- Job: carry one motor of a quadcopter and lead its wires to the hub.
- Datum: the inner end.
- A sleeve with a 16.2 mm bore is bonded over the first 18.5 mm. A 4 mm vertical pin crosses both at 6 mm.
- A clip for a 16 mm tube grips it from 20 to 30 mm.
- The motor's axis is at 275 mm. Two 16 mm clamps, each 6 mm wide, sit 25.5 mm to either side of it.
- Three 3 mm wires, stacked vertically, run inside, past the pin and out at the tip.
- Load: 13 N upward at the motor in a hover, 35 N in short bursts.
- Radio dipoles hang under one of the arms, so the tube should not disturb them.
- Four per craft, 2,000 a year.

Dipoles under the tube rule out metal and carbon, which conduct. I take phenolic laminate tube, sawn to 306 mm. That ends 2.7 mm beyond the outer clamp.

Clip and clamps fix the outside at 16 mm, so only the wall is free. With 1 mm the bore is 14 mm, and the wire stack passes beside the pin with about 0.7 mm to spare. With 2 mm it would not pass.

The worst bending is at the sleeve's mouth, 256 mm from the motor. The section modulus is 166 mm³, so full thrust gives 35 x 256 / 166 = 54 MPa and a hover 20 MPa.

The one cross hole is 4.2 mm, 6 mm from the end, where the bonded sleeve surrounds it. The clamps grip without holes.

The weak point is stiffness. At about 7 GPa the motor rises some 8 mm in a hover and 21 mm at full thrust, so lasting full thrust needs a test.

The part in FreeCAD (millimetres):

```python
"""Arm tube."""

import FreeCAD as App
import Part
from FreeCAD import Vector


TUBE_D, TUBE_WALL = 16, 1
ARM_LENGTH = 306
TUBE_START = 12
PIN_AT = 18
PIN_HOLE = 4.2

ARM_HOLES = [(PIN_AT - TUBE_START, (0, 0, 1), PIN_HOLE)]  # place, direction, diameter
d = TUBE_D
length = ARM_LENGTH
cross_holes = ARM_HOLES

along = Vector(1, 0, 0)
outer = Part.makeCylinder(d / 2, length, Vector(0, 0, 0), along)
inner = Part.makeCylinder(d / 2 - TUBE_WALL, length, Vector(0, 0, 0), along)
piece = outer.cut(inner)
piece.rotate(Vector(0, 0, 0), along, 90)  # turns the seams to the side, clear of the pin hole

for x, across, hole in cross_holes:
    way = Vector(*across)
    piece = piece.cut(Part.makeCylinder(hole / 2, 2 * d, Vector(x, 0, 0) - way * d, way))

result = piece
Part.show(result)
```
